An upright mast on a toy buggy is turned by an acetal worm on the rear axle. Design the gear at the mast's foot.

- The worm has one start, a 2.51 mm lead, 14.5 degree flanks, tip radius 7.3 mm, root radius 4.9 mm, a thread 0.4 mm wide at its crest and a 3.4 degree lead angle.
- The axes cross at 90 degrees, 12.7 mm apart. Loose bolts may make that 12.5 to 13.2 mm, with no adjustment.
- The mast turns once for 15 turns of the worm.
- A soft bush on the mast holds the gear from above. Its spigot is 7.0 mm round with flats 5.8 mm apart, 5.4 mm long, and its shoulder ends 3.6 mm above the worm's axis. The mast can lift by 0.7 mm.
- The mast's shaft ends 4.8 mm below the worm's axis, and the gear should not hang lower.
- A twisted mast loads the teeth with 13 N.
- 50,000 a year.

One start and 15 turns give 15 teeth, and the worm's lead makes the module 0.8. I choose PA6, because it is tough and runs well on acetal.

The distance between axes is the difficulty. The tip radius is 7.28 mm and the root radius 4.88 mm, so the teeth are 2.4 mm deep. Tips and roots stay 0.3 mm apart at 12.5 mm, and at 13.2 mm there is still 1.4 mm of overlap. A profile shift of 0.6 module thickens the roots for the 13 N.

The teeth are straight, so the mould opens without turning. At 12.7 mm the worm's groove is 0.35 mm wider than a tooth, which leaves room for its slight lean.

The face is 6 mm wide. It reaches from 3.6 mm above the worm's axis to 2.4 mm below, and still covers the axis when the mast lifts. The flatted socket runs right through and is 0.2 mm tight on the spigot, with 1.5 mm of wall to the tooth roots.

CAD program (CadQuery, mm):

```python
"""Mast pinion. z = 0 is its top face, at the bush's shoulder, 3.6 mm above the worm's axis; z runs up the mast."""

import math
import cadquery as cq

GRIP = 0.2
LEAD_IN = 0.3
SPIGOT_D = 7
SPIGOT_AF = 5.8
WORM_MODULE, WORM_ANGLE, MAST_TEETH, MAST_FACE = 0.8, 14.5, 15, 6
MAST_SHIFT, MAST_DEPTHS = 0.6, (1, 2)  # addendum and dedendum, in modules
PRESSURE_ANGLE = 20
BACKLASH = 0.1


def polar(r, radians):
    return r * math.cos(radians), r * math.sin(radians)


def level(z):
    return cq.Workplane("XY", origin=(0, 0, z))


def spigot_section(plane, less=0.0):
    r, x = (SPIGOT_D - less) / 2, (SPIGOT_AF - less) / 2
    y = math.sqrt(r**2 - x**2)
    return (
        plane.moveTo(x, -y)
        .lineTo(x, y)
        .threePointArc((0, r), (-x, y))
        .lineTo(-x, -y)
        .threePointArc((0, -r), (x, -y))
        .close()
    )


def half_tooth(module, teeth, shift, backlash, r, angle=PRESSURE_ANGLE):
    """Half the angle that an involute tooth fills at the radius r."""
    pitch_r, alpha = module * teeth / 2, math.radians(angle)
    roll = math.acos(min(pitch_r * math.cos(alpha) / r, 1))
    thickness = module * (math.pi / 2 + 2 * shift * math.tan(alpha)) - backlash / 2
    return thickness / (2 * pitch_r) + math.tan(alpha) - alpha - math.tan(roll) + roll


def gear_section(module, teeth, shift, depths=(1, 1.25), angle=PRESSURE_ANGLE):
    """Involute teeth with round roots. A pinion (shift above 0) has a tooth on +x, a wheel a gap."""
    pitch_r = module * teeth / 2
    root, tip = pitch_r + module * (shift - depths[1]), pitch_r + module * (shift + depths[0])
    start = max(pitch_r * math.cos(math.radians(angle)), root + 0.4 * module)
    middle = 0.55 * start + 0.45 * tip
    foot, waist, crest = [half_tooth(module, teeth, shift, BACKLASH, r, angle) for r in (start, middle, tip)]
    step = 2 * math.pi / teeth
    first = 0 if shift > 0 else step / 2
    section = level(0).moveTo(*polar(start, first - foot))
    for k in range(teeth):
        at = first + step * k
        section = (
            section.threePointArc(polar(middle, at - waist), polar(tip, at - crest))
            .lineTo(*polar(tip, at + crest))
            .threePointArc(polar(middle, at + waist), polar(start, at + foot))
            .threePointArc(polar(root, at + step / 2), polar(start, at + step - foot))
        )
    return section.close()


def socket(z, depth):
    """The room that grips a drive bush's spigot, from z down, with a lead-in."""
    room = spigot_section(level(z), GRIP).extrude(-depth)
    mouth = spigot_section(level(z), GRIP - 2 * LEAD_IN).workplane(offset=-1.5 * LEAD_IN)
    return room.union(spigot_section(mouth, GRIP + LEAD_IN).loft(ruled=True))


pinion = gear_section(WORM_MODULE, MAST_TEETH, MAST_SHIFT, MAST_DEPTHS, WORM_ANGLE).extrude(-MAST_FACE)
pinion = pinion.cut(socket(0, MAST_FACE))

result = pinion
```
